Inside a back harness, a rubber elastic hangs from a cord and moves up and down under a strap. It needs a smooth skin over its upper part. Distances run down from the axis of the spool in the elastic's top end.

- Encloses the spool with a cord on each side, 26.4 mm wide together, and the rubber, 10.2 mm thick.
- Begins at least 10 mm above the axis.
- With the harness slack, it must reach past a 25 mm wide guide strap centred at 172.5 mm. The skin is sewn to the cord and rises with it: 45 mm when the harness is tightened, and about 31 mm more on one side in a walking stride. It must still reach past the strap then. The strap's underside is 6 mm from the elastic's middle plane, in an opening 30 mm wide.
- A gathered sleeve, 28.5 × 12.4 mm inside, slips over its lower end and is sewn there.
- Slides and flexes; carries no pull.
- Washed at 30 °C.
- Two a harness, 6,000 a year.

The guide strap leaves little height: 6 mm above the middle plane, with half the rubber's thickness already taking 5.1 mm. That calls for a skin of 0.5 mm nylon tape, which puts the outer face at about 5.7 mm.

I wrap a flat strip into a tube, 26.4 × 10.3 mm inside, with corners of 3.25 mm at mid-thickness. The two edges lap by 8 mm for the seam, on the broad side turned away from the guide, where the extra layer does not catch. The strip is about 78 mm wide and is laser-cut, so the edges are sealed and shed no threads where they slide.

The length is 285 mm, from 15 mm above the spool's axis to 270 mm below it. With the harness slack, that is 85 mm past the guide strap's lower edge. Tightening and a stride draw the end up by 45 + 31 = 76 mm, which leaves 9 mm past the edge and gives the gathered sleeve 8 mm to lap over.

A skin that is 9 mm past the strap only while the harness is slack ends 194 mm below the axis, and is too short in use. Tightening alone draws its end 11 mm above the strap's upper edge, so the gathered sleeve runs under the strap and can catch there.

The longer skin takes room from the gathered sleeve. I ask that sleeve's designer to start it 76 mm lower, 262 mm below the axis, and to cut its webbing 76 mm shorter, to 404 mm. It then goes taut at the same stretch, but bunches more tightly while the harness is slack.

The part in build123d (millimetres):

```python
"""Sheath. The smooth skin over an elastic's upper part, which slides under the guide strap.
The origin is at mid-length, 127.5 mm below the spool's axis; Y runs up, and +Z faces the guide strap."""

from collections import namedtuple
from math import atan2, cos, degrees, radians, sqrt
from build123d import *

CLOTH = 1
TAPE = 0.5
WEB = 25
CORD_D = 2
GUIDE_Y = 395.5
THIMBLE_D = 4.2
THIMBLE_FLANGE_T = 2
THIMBLE_PLAY = 0.4
SIDE_LATEX = (304, 18, 3, THIMBLE_D)
SIDE_TOP = (54, 568)
SIDE_SLEEVE_TOP = 15
SHEATH_RISE = 45 + 31  # when the harness is tightened, and in a stride
Course = namedtuple("Course", "place route length")
FAR = 2000


def folds(start, route):
    """Each fold in the flat: its frame (X across the fold, from where it begins), width, angle and radius."""
    along = 0
    for run, angle, radius, skew in route:
        width = abs(radians(angle)) * radius
        yield start * Pos(along + run, 0) * Rot(0, 0, skew), width, angle, radius
        along += run + width / cos(radians(skew))


def flat_length(route):
    return sum(run + abs(radians(angle)) * radius / cos(radians(skew)) for run, angle, radius, skew in route)


def belt(start, rounds, end):
    """A strap seen from its edge, from start round each (x, z, radius) to end; a positive radius turns left."""
    stops, runs, headings = [(*start, 0), *rounds, (*end, 0)], [], []
    for (x0, z0, r0), (x1, z1, r1) in zip(stops, stops[1:]):
        runs.append(sqrt((x1 - x0) ** 2 + (z1 - z0) ** 2 - (r1 - r0) ** 2))
        headings.append(degrees(atan2(z1 - z0, x1 - x0) - atan2(r1 - r0, runs[-1])))
    route = [(run, (b - a) % (360 if r > 0 else -360), abs(r), 0) for run, a, b, (_, _, r) in zip(runs, headings, headings[1:], rounds)]
    return Course(Pos(start[0], 0, start[1]) * Rot(0, -headings[0], 0), route, flat_length(route) + runs[-1])


def between(faces, frame, x0, x1):
    zone = frame * Pos((x0 + x1) / 2, 0) * Face.make_rect(x1 - x0, FAR)
    return [part for face in faces for found in face.intersect(zone) or [] for part in found.faces()]


def fold_axis(angle, radius):
    return Axis((0, 0, radius if angle > 0 else -radius), (0, -1, 0))


def past_fold(frame, width, angle, radius):
    """Where a fold takes the flat that lies beyond it."""
    centre = radius if angle > 0 else -radius
    return frame * Pos(0, 0, centre) * Rot(0, -angle, 0) * Pos(-width, 0, -centre) * frame.inverse()


def through_fold(section, x0, x1, angle):
    """A loft through a fold's sections, from x0 to x1 across it."""
    steps = 4 + int(abs(angle) / 15)
    return Solid.make_loft([section(x0 + (x1 - x0) * k / steps) for k in range(steps + 1)])


def rolled(face, low, high, width, angle, radius):
    """The part of a pattern that lies in a fold, as solids round the fold's axis."""
    axis = fold_axis(angle, radius)
    stations = sorted({round(v.X, 6) for v in face.vertices()})
    for x0, x1 in zip(stations, stations[1:]):
        middle = (x0 + x1) / 2
        sides = [(a, b) for a, b in ((e @ 0, e @ 1) for e in face.edges()) if min(a.X, b.X) < middle < max(a.X, b.X)]
        sides = sorted((lambda x, a=a, b=b: a.Y + (b.Y - a.Y) * (x - a.X) / (b.X - a.X) for a, b in sides), key=lambda side: side(middle))
        sweep_angle = angle * (x1 - x0) / width
        for left, right in zip(sides[::2], sides[1::2]):
            def section(x):
                corners = [(0, left(x), low), (0, right(x), low), (0, right(x), high), (0, left(x), high)]
                return Wire.make_polygon(corners).rotate(axis, angle * x / width)
            if abs(left(x0) - left(x1)) + abs(right(x0) - right(x1)) < 1e-5:
                yield Solid.revolve(Face(section(x0 if angle > 0 else x1)), abs(sweep_angle), axis)
            else:
                yield through_fold(section, x0, x1, sweep_angle)


def drape(pattern, t, *routes, place=Location(), rise=0):
    """A flat pattern, t thick about a plane that lies rise above its own, folded along each (start, route)."""
    def plates(faces, at):
        return [at * Solid.extrude(Pos(0, 0, rise - t / 2) * face, (0, 0, t)) for face in faces]

    base, solids = pattern.faces(), []
    for start, route in routes:
        frames = list(folds(start, route))
        rest, base, at = between(base, frames[0][0], 0, FAR), between(base, frames[0][0], -FAR, 0), place
        for k, (frame, width, angle, radius) in enumerate(frames):
            for face in between(rest, frame, 0, width):
                solids += [at * frame * solid for solid in rolled(frame.inverse() * face, rise - t / 2, rise + t / 2, width, angle, radius)]
            at = at * past_fold(frame, width, angle, radius)
            rest = between(rest, frame, width, FAR)
            if k + 1 < len(frames):
                solids += plates(between(rest, frames[k + 1][0], -FAR, 0), at)
                rest = between(rest, frames[k + 1][0], 0, FAR)
        solids += plates(rest, at)
    first, *others = plates(base, place) + solids
    return first.fuse(*others, glue=True, tol=1e-4)


def flat_strap(course, width):
    return Pos(course.length / 2, 0) * Face.make_rect(course.length, width)


def strap(course, width, t=CLOTH):
    return drape(flat_strap(course, width), t, (Location(), course.route), place=course.place)


def spool_length(latex):
    return latex[1] + THIMBLE_PLAY + 2 * THIMBLE_FLANGE_T


GUIDE_AT = SIDE_TOP[1] - GUIDE_Y
SHEATH_END = GUIDE_AT + WEB / 2 + 9 + SHEATH_RISE  # still past the guide strap when drawn up
SHEATH_L = SIDE_SLEEVE_TOP + SHEATH_END
SHEATH_Z, SHEATH_R = 2.15, 3.25
SHEATH_X = spool_length(SIDE_LATEX) / 2 + CORD_D + TAPE / 2 - SHEATH_R
SHEATH = belt((-4, -SHEATH_Z - SHEATH_R), [(x * SHEATH_X, z * SHEATH_Z - TAPE * (x == z == -1), SHEATH_R) for x, z in ((1, -1), (1, 1), (-1, 1), (-1, -1))], (4, -SHEATH_Z - SHEATH_R - TAPE))

with BuildPart() as sheath:
    add(strap(SHEATH, SHEATH_L, TAPE))

result = sheath.part
```
